- A robot's drive belt ends in a sliding clamp on top of a steel beam. This part is the fixed point from which a screw draws that clamp back.
- The clamp has an M6 thread in its end face, 6 mm above the beam's top, on the belt's centreline. The end face is 19 mm from this part; an M6 x 50 screw joins them.
- The beam's wall is 6 mm steel and can be reached only from above.
- Belt pull: up to 1.75 kN, along the beam.
- The carriage may pass 33 mm above the beam.
- A fitter turns the screw with a hex key; beyond its head, 108 mm of the beam's top is free.
- 150 a year.

The pull runs only 6 mm above the beam, so a low block is enough. I saw it from 14 mm bright square bar, 40 mm long, which leaves only three holes to drill in a jig.

The tension screw passes through a 6.6 mm hole at 6 mm height. Its 10 mm head then clears the beam by 1 mm. Two M6 screws, 26 mm apart, hold the block from above and leave room for that hole between them.

Taken as a beam between those screws, the block carries 1,750 x 26 / 4 = 11.4 N m. Beside the hole, 7.4 mm of height remains, so the stress is 11,400 / 242 = 47 MPa, well within S235. With its screw heads the block stands 20 mm high, under the carriage. It is blackened against rust.

CAD program (build123d, mm):

```python
"""Tension block."""

from build123d import *

RIGHT = (1, 0, 0)
DOWN = (0, 0, -1)
CUT = Mode.SUBTRACT
CLEAR = {3: 3.4, 4: 4.5, 5: 5.5, 6: 6.6, 8: 9, 10: 11, 12: 13.5, 16: 17.5}
SINK = {4: 8.2, 5: 9.5, 6: 11, 8: 15}


def grid(xs, ys, zs):
    return [(x, y, z) for x in xs for y in ys for z in zs]


def pair(middle, spacing):
    return middle - spacing / 2, middle + spacing / 2


TENSION_BLOCK, TENSION_Z = (14, 40, 14), 6
TENSION_SCREWS = grid([0], pair(0, 26), [TENSION_BLOCK[2]])


def block(x, y, z, mode=Mode.ADD):
    """A box between two values on each axis."""
    with Locations((sum(x) / 2, sum(y) / 2, sum(z) / 2)):
        Box(abs(x[1] - x[0]), abs(y[1] - y[0]), abs(z[1] - z[0]), mode=mode)


def boss(points, way, d, length, mode=Mode.ADD):
    with Locations(*[Plane(p, z_dir=way).location for p in points]):
        Cylinder(d / 2, length, align=(Align.CENTER, Align.CENTER, Align.MIN), mode=mode)


def bore(points, way, d, depth):
    boss(points, way, d, depth, CUT)


def screw_holes(points, way, m, depth, sink=0):
    bore(points, way, CLEAR[m], depth)
    if sink:
        bore(points, way, SINK[m], sink)


length, width, height = TENSION_BLOCK
with BuildPart() as piece:
    block(pair(0, length), pair(0, width), (0, height))
    screw_holes(TENSION_SCREWS, DOWN, 6, height)
    screw_holes([(-length / 2, 0, TENSION_Z)], RIGHT, 6, length)

result = piece.part
```
